- Output flange of a palletizing robot; customers bolt their tools to it.
- Tool side: ISO 9409-1-125-6-M10, with an 80 mm register and a 10 mm pin hole midway between two screws.
- Robot side: a reducer output 136 mm across, with six M10 threads on a 108 mm circle, at 12° to each side of 60, 180 and 300° from the pin hole. It can be reached only from the tool side.
- The reducer's fixed case begins 8 mm behind that output's face.
- A sleeve with a 46 mm foot sits in the output and must be kept in. Two lines, 8 and 10 mm, pass through it.
- Old grease arrives at radius 54, at 120° from the pin hole, anticlockwise as seen from the reducer, and must leave where a fitter can reach.
- A 6 mm gauge pin sets the axis's zero.
- Load: 1,570 N hanging, 1,200 N m of torque. Humid hall.
- 400 a year.

Two bolt circles almost coincide, so the flange is laid out round their angles. The tool's threads stand at 30, 90, 150° and so on, 18° from the nearest reducer screw. That leaves 6 mm between an M10 thread and an 18 mm counterbore.

It is turned from C45, drilled on the mill and zinc plated; steel threads stand repeated tool changes. The disc is 25 mm thick. A recess 5 deep centres it on the reducer, and its rim of 176 then clears the fixed case by 3 mm. Heads sunk 11 mm leave 9 mm under them and a flat tool face. The torque asks 1,200 / 0.054 = 22 kN of friction from six screws, 3.7 kN each.

The 36 mm centre hole passes both lines and holds back the sleeve's foot. At 120° an O-ring recess leads grease into a cross hole, which ends at an M6 thread in the rim. The gauge hole is in the rim too.

The pin hole is reamed to 10 H7, measured after plating, as the standard asks. A press seat of 9.98 mm would suit only a pin pressed into the flange: a tool with an h6 pin of its own, 9.991 mm at the least, wouldn't go on. A tool without one needs an m6 pin in the flange, which sits there anywhere from 0.015 mm tight to 0.009 mm loose, so whoever fits it bonds it in with retaining compound.

CAD program (CadQuery, mm):

```python
"""Tool flange."""

import math
import cadquery as cq

X, Z = cq.Vector(1, 0, 0), cq.Vector(0, 0, 1)
GROOVE_DEPTH = 1.9
REGISTER = 5
HUB_CIRCLE = 108
HUB_ANGLES = [post + a for post in (60, 180, 300) for a in (-12, 12)]

TOOL_PIN_HOLE = 10  # reamed to H7, measured after plating, so that a tool's own pin goes in
FLANGE_THICKNESS = 25
FLANGE_D = 176
TOOL_CIRCLE = 125
FLANGE_WAY, FLANGE_WAY_D = cq.Vector(math.cos(math.radians(120)), math.sin(math.radians(120)), 0), 7
FLANGE_DRAIN = FLANGE_WAY * (HUB_CIRCLE / 2) + Z * (FLANGE_THICKNESS - REGISTER)
FLANGE_OUTLET = FLANGE_WAY * (FLANGE_D / 2) + Z * 14.5


def drilled(at, out, d, depth):
    """A blind hole with its drill point, out pointing away from the material."""
    into = out * -1
    point = d / 2 / math.tan(math.radians(59))
    hole = cq.Solid.makeCylinder(d / 2, depth, at, into)
    return cq.Workplane(obj=hole.fuse(cq.Solid.makeCone(d / 2, 0, point, at + into * depth, into)))


# the outside and the bore, both with z rising and each outer corner chamfered
outside = [(79.5, 0), (80, 0.5), (80, 9), (87.5, 9), (88, 9.5), (88, 24.5), (87.5, 25)]
bore = [(40.5, 0), (40, 0.5), (40, 8), (18.5, 8), (18, 8.5), (18, 19.5), (18.5, 20),
        (68, 20), (68, 24.5), (68.5, 25)]

piece = (
    cq.Workplane("XZ")
    .polyline(outside + bore[::-1])
    .close()
    .revolve(360, (0, 0, 0), (0, 1, 0))
)

# hub bolts, sunk from the tool's side
hub_spots = [
    (HUB_CIRCLE / 2 * math.cos(math.radians(a)), HUB_CIRCLE / 2 * math.sin(math.radians(a)))
    for a in HUB_ANGLES
]
piece = piece.faces("<Z").workplane(origin=(0, 0, 0)).pushPoints(hub_spots).cboreHole(11, 18, 11)

# tapped holes for the tool's bolts, and its dowel
piece = piece.faces("<Z").workplane(origin=(0, 0, 0)).polarArray(TOOL_CIRCLE / 2, 30, 360, 6).hole(10)
piece = piece.cut(drilled(X * (TOOL_CIRCLE / 2), Z * -1, TOOL_PIN_HOLE, 13))

# one of two holes across a joint, which a gauge enters only with the axis at zero
piece = piece.cut(drilled(X * (FLANGE_D / 2) + Z * 17, X, 6, 10))

# the drain and its tapped outlet in the rim
piece = (
    piece
    .cut(drilled(FLANGE_DRAIN, Z, FLANGE_WAY_D, 9))
    .cut(cq.Workplane(obj=cq.Solid.makeCylinder(14 / 2, GROOVE_DEPTH, FLANGE_DRAIN, Z * -1)))
    .cut(drilled(FLANGE_OUTLET, FLANGE_WAY, 5, 34))
    .cut(cq.Workplane(obj=cq.Solid.makeCylinder(6 / 2, 9, FLANGE_OUTLET, FLANGE_WAY * -1)))
)

result = piece
```
